- Connects one motor phase: from a circuit-board ring inside the housing to a lead outside it. 10.8 A continuous, 37 A for 3 s.
- Datum: the housing's outer face, z outward; y along the motor, rearward.
- An insulating carrier guides the terminal from z = -2.1 to 2.2, in a slot 2.76 wide and 0.8 thick, centred on y = 0, with a press fit.
- The board ring is square to y, from y = -3.0 to -1.4. Its plated hole is 1.8 mm across, at z = -4.7. The ring comes on from the -y side and is soldered from there.
- Outside, a 1.5 mm² lead is welded on; free height to z = 8.
- Surroundings near 116 °C.
- 36,000 a year.

The current turns a corner, from straight out through the wall to along the motor. A bent strip does that in one piece, so I stamp it from 0.8 mm copper, bend it once and tin it for soldering.

The blade is 2.8 mm wide, 0.04 mm over the carrier's slot, so it grips. It ends at z = 6.2, which leaves 4 mm beyond the carrier for the weld.

Inside the housing the strip narrows to 1.4 mm. Its diagonal is then 1.61 mm and passes the 1.8 mm hole. The bend has an inside radius of 0.8 mm, equal to the thickness. The leg ends 0.6 mm beyond the board for the solder fillet, and its tip is rounded to find the hole.

The leg's 1.12 mm² carries 33 A/mm² at peak, which warms it by about 20 K in 3 s.

CAD program (build123d, mm):

```python
"""Phase terminal. The lead is welded to its blade; its leg stands in the connection ring, beside the coils' pins."""

from build123d import *

FRAME = 60
STACK_AT = 22.5
INSULATOR_H = 5.3
TAIL_PROUD = 0.6
BOARD_T = 1.6
RING_AT = STACK_AT - INSULATOR_H - BOARD_T
TAIL_PIN_AT = RING_AT - TAIL_PROUD
TERMINAL_T = 0.8
TERMINAL_W = 2.8
TERMINAL_LEG_W = 1.4
TERMINAL_R = 0.8
TERMINAL_OUT = 25.3
TERMINAL_RISE = 1
TERMINAL_TOP = 6.2
CARRIER_IN = 2.1
LEAD_AT = RING_AT + BOARD_T + TERMINAL_RISE + TERMINAL_T / 2


def outline(corners, plane=Plane.XY):
    """A face through (x, y) corners; a third number rounds that corner."""
    with BuildSketch(plane) as face:
        with BuildLine():
            Polyline(*[corner[:2] for corner in corners], close=True)
        make_face()
        for x, y, *radius in corners:
            if radius and radius[0]:
                fillet(face.vertices().sort_by_distance((x, y, 0))[0], radius[0])
    return face.sketch


def terminal_blank(tip):
    """The phase terminal's outline, as (across, along, radius), down to z = tip.
    It trims the bent strip, so the call below sets tip past the leg; it doesn't give the flat blank's length."""
    r, wide, leg = TERMINAL_T / 2, TERMINAL_W / 2, TERMINAL_LEG_W / 2
    side = [(leg, tip, r), (leg, -CARRIER_IN - r, r), (wide, -CARRIER_IN + r, r), (wide, TERMINAL_TOP, r)]
    return [*side, *[(-x, y, r) for x, y, r in reversed(side)]]


half, leg, tip = TERMINAL_T / 2, TERMINAL_OUT - FRAME / 2, TAIL_PIN_AT - LEAD_AT
with BuildPart() as terminal:
    extrude(outline([(half, TERMINAL_TOP), (-half, TERMINAL_TOP), (-half, leg + half, TERMINAL_R), (tip, leg + half), (tip, leg - half),
                     (half, leg - half, TERMINAL_R + TERMINAL_T)], Plane.YZ), amount=TERMINAL_W, both=True)
    extrude(outline(terminal_blank(2 * leg), Plane.XZ), amount=FRAME, both=True, mode=Mode.INTERSECT)
    fillet(terminal.edges().filter_by(Axis.Z).group_by(Axis.Y)[0], half)

result = terminal.part
```
